- Plain bearing for the wheel axles of a pool robot, lubricated only by pool water with some sand in it.
- Journal: 14 mm, moulded in glass-filled PBT, 38 to 44 rpm.
- Seat, measured from its mouth: bore 18 mm, 6.8 mm deep, in a boss 23 mm across. A keyway 2.7 mm wide reaches out to 10.1 mm from the axis.
- A turning shoulder faces the mouth: the axle's collar, 20 mm across, at 1.7 mm on the inner side of the frame, and the wheel's hub, 17 mm across, at 1.8 mm on the outer side. It carries side thrust and may serve to keep the bearing in.
- Load: up to 240 N radially for a moment when a track jams, far less in normal running.
- Pressed in by hand on the line.
- 320,000 a year.

Acetal slides well in water and hardly swells, so the running fit holds. At 240 N the pressure is 240 / (14 x 8) = 2.1 MPa, low enough for a short jam at this slow speed.

The bore is 14.25 mm. A quarter of a millimetre of play lets fine grit wash through and allows for moulding scatter.

A plain press fit in a moulded seat would close the bore by whatever the two parts scatter. The body is therefore 17.7 mm, loose in the seat, and six small crush ribs centre it. They reach 18.24 mm at the flange and 18.18 mm where their lead-in begins, so they bite into the 18 mm seat by about 0.1 mm a side, and still by 0.04 mm in a seat moulded 0.1 mm wide. Ribs of 18.06 mm would bite by 0.03 mm a side at most, and such a seat would leave the bush loose. The crests are pointed so that a hand can press them in: flattened 0.12 mm wide over 4.5 mm, the six make 3.2 mm2, which at acetal's yield of some 65 MPa bears on the seat with 210 N, and at a friction of 0.25 takes a push of about 50 N. A key 2.4 mm wide, not friction, stops it turning.

The flange is 1.5 mm thick and 21.7 mm across. It takes the side thrust, and the shoulder 0.2 or 0.3 mm away keeps the bush in. One shape serves both sides of the frame. With 320,000 a year it is a small open-and-shut moulding, parted at the flange.

CAD program (CadQuery, mm):

```python
"""Bush. Crush ribs centre it in its seat and a key stops it turning; the axle's collar or the wheel's hub shuts it in."""

import math
import cadquery as cq

DRAFT = 0.7
AXLE_D = 14
BUSH_D, BUSH_L, BUSH_FLANGE, BUSH_KEY = 18, 6.5, 1.5, (1, 2.4)
RUN_FIT = 0.25


def tan(degrees):
    return math.tan(math.radians(degrees))


bore, r, (height, width) = (AXLE_D + RUN_FIT) / 2, BUSH_D / 2 - 0.15, BUSH_KEY


def rib_section(inset):
    """The rib's triangle, less inset all round."""
    slope = math.atan2(0.44, 0.77)
    foot, crest = r - 0.5 + inset, r + 0.27 - inset / math.sin(slope)
    half = (crest - foot) * math.tan(slope)
    return [(foot, -half), (crest, 0), (foot, half)]


bush = (
    cq.Workplane("XZ")
    .polyline([(bore, -BUSH_L), (r - 0.4, -BUSH_L), (r, 0.8 - BUSH_L), (r, 0), (r + 2, 0), (r + 2, BUSH_FLANGE), (bore + 0.4, BUSH_FLANGE), (bore, BUSH_FLANGE - 0.4)])
    .close()
    .revolve(360, (0, 0, 0), (0, 1, 0))
)

key_inset = (BUSH_L - 1) * tan(DRAFT)
key_middle = r + (height - 0.5) / 2
key = (
    cq.Workplane("XY")
    .moveTo(key_middle, 0)
    .rect(height + 0.5, width)
    .workplane(offset=1 - BUSH_L)
    .moveTo(key_middle, 0)
    .rect(height + 0.5 - 2 * key_inset, width - 2 * key_inset)
    .loft(ruled=True)
)
bush = bush.union(key)

rib_inset = (BUSH_L - 2) * tan(0.2)
rib = (  # its pointed crest crushes under a hand's push
    cq.Workplane("XY")
    .polyline(rib_section(0))
    .close()
    .workplane(offset=2 - BUSH_L)
    .polyline(rib_section(rib_inset))
    .close()
    .workplane(offset=-1)  # lead-in, down into the body
    .polyline(rib_section(rib_inset + tan(8)))
    .close()
    .loft(ruled=True)
)
for k in range(6):
    bush = bush.union(rib.rotate((0, 0, 0), (0, 0, 1), 30 + 60 * k))

result = bush
```
